After a servo motor's stator is wound, each slot is still open toward the rotor, and two coils lie side by side in it, in every other slot of different phases. One piece has to close the slot and keep them apart.
- Dimensions lie along the slot's middle line, from the motor's axis.
- Slot opening 3 mm wide. The tooth tips' backs begin at 36.2 mm and slope outward at 23°.
- A 0.25 mm film liner covers those backs, up to 1.6 mm from the middle line, and the slot's floor, whose bare side is at 55.8 mm.
- The coils begin at 38.9 mm and leave a lane 3 mm wide between them.
- At each end, just beyond the liner, stand the inner flanges of the teeth's plastic insulators, one on each side of the slot. Their faces toward the axis are at 38.6 mm where they begin, 1.5 mm from the middle line, and slope toward the axis at 15°, to 38.1 mm at 3.5 mm from that line.
- Core 55 mm long; the liner stands out 2.5 mm at each end.
- It goes in endwise, past finished coils, and is varnished in place.
- Up to 311 V between coils, 105 °C.
- 240,000 a year.

One T-shaped moulding does both jobs: the head shuts the slot and the web parts the coils. Glass-filled PA6, V0, is stiff enough to be pushed 60 mm along the slot, and the piece matches the liner's full length.

The head's underside follows the slope of the tooth tips, with 0.03 mm left over the liner for varnish. It bears on the liner's lips on both sides, so it cannot fall through toward the rotor. Its back is at 38 mm, clear of the coils. The insulators' flanges are nearer: on the way in, the head's back corners, 3.5 mm from the middle line, pass them with only 0.09 mm to spare. That is too little: the insulators have 0.05 mm of play in the core, and they and the wedge can each be moulded about 0.05 mm out, 0.15 mm in all, so some wedges would catch. WEDGE_W must come down from 7.2 to 6 mm. The corners, then 2.9 mm from the middle line, pass with 0.25 mm to spare, and the head still bears on 1.4 mm of each lip.

The web is 1.4 mm thick at the head, in a lane of 3 mm, so about 0.8 mm is free on each side for wires that stand proud. It tapers by 0.55° a side to leave the mould, and ends at 55.6 mm, just short of the liner on the slot's floor.

The model, in build123d:

```python
"""Slot wedge. Pushed in after winding: its head shuts the slot over the liner's lips, and its web parts the two coils."""

import math
from build123d import *

SHEET = 0.5
SHEETS = 110
STACK = SHEET * SHEETS
STATOR_BORE = 70
TEETH, TOOTH_W, SHOE_AT, YOKE_AT, SLOT_OPENING = 12, 8.5, 38.2, 54.2, 3
LINER_T = 0.25
LINER_OVER = 2.5
LINER_LIP = SLOT_OPENING / 2 + 0.1
WEDGE_W, WEDGE_BACK, WEDGE_WEB, WEDGE_TIP = 7.2, 38, 1.4, 55.6
BOND = 0.03


def polar(radius, angle):
    return radius * math.cos(math.radians(angle)), radius * math.sin(math.radians(angle))


def turned(point, angle):
    return polar(math.hypot(*point), math.degrees(math.atan2(point[1], point[0])) + angle)


def span(middle, size):
    return middle - size / 2, middle + size / 2


def block(x, y, z, pull="z", draft=0, radius=0):
    """A block over three spans. With draft it narrows from the first end of the span named by pull to the second."""
    spans, k = (x, y, z), "xyz".index(pull)
    across, along, rise = spans[(k + 1) % 3], spans[(k + 2) % 3], spans[k][1] - spans[k][0]
    origin = [spans[k][0] if i == k else sum(s) / 2 for i, s in enumerate(spans)]
    plane = Plane(origin, [i == (k + 1) % 3 for i in range(3)], [math.copysign(i == k, rise) for i in range(3)])
    with BuildPart() as body:
        with BuildSketch(plane) as foot:
            Rectangle(abs(across[1] - across[0]), abs(along[1] - along[0]))
            if radius:
                fillet(foot.vertices(), radius)
        extrude(amount=abs(rise), taper=draft)
    return body.part


def slot_outline():
    """One slot about +x, from its opening round to the other side of it; a third number is that corner's radius, which the wedge doesn't need."""
    half = 180 / TEETH
    side = [(STATOR_BORE / 2 - 1, SLOT_OPENING / 2), (STATOR_BORE / 2 + 1.2, SLOT_OPENING / 2), (*turned((SHOE_AT, -TOOTH_W / 2), half), 0.5), (*turned((YOKE_AT, -TOOTH_W / 2), half), 0.5)]
    return [*side, (YOKE_AT / math.cos(math.radians(half)), 0), *[(x, -y, *r) for x, y, *r in side[::-1]]]


def shoe_back(y, inset):
    """The place at y on the back of a tooth's shoe, that far off the steel, in a slot that lies about +x."""
    (x0, y0), (x1, y1, _) = slot_outline()[1:3]
    lean = math.atan2(x1 - x0, y1 - y0)
    return x0 + (y - y0) * math.tan(lean) + inset * math.cos(lean), y - inset * math.sin(lean)


length = STACK + 2 * LINER_OVER
nose, edge = (shoe_back(y, LINER_T + BOND) for y in (LINER_LIP, WEDGE_W / 2))
side = [nose, edge, (WEDGE_BACK, edge[1])]
with BuildPart() as wedge:
    with BuildSketch():
        Polygon(*[(x, -y) for x, y in side], *side[::-1], align=None)
    extrude(amount=length)
    add(block((WEDGE_BACK, WEDGE_TIP), span(0, WEDGE_WEB), (0, length), "x", 0.55))

result = wedge.part
```
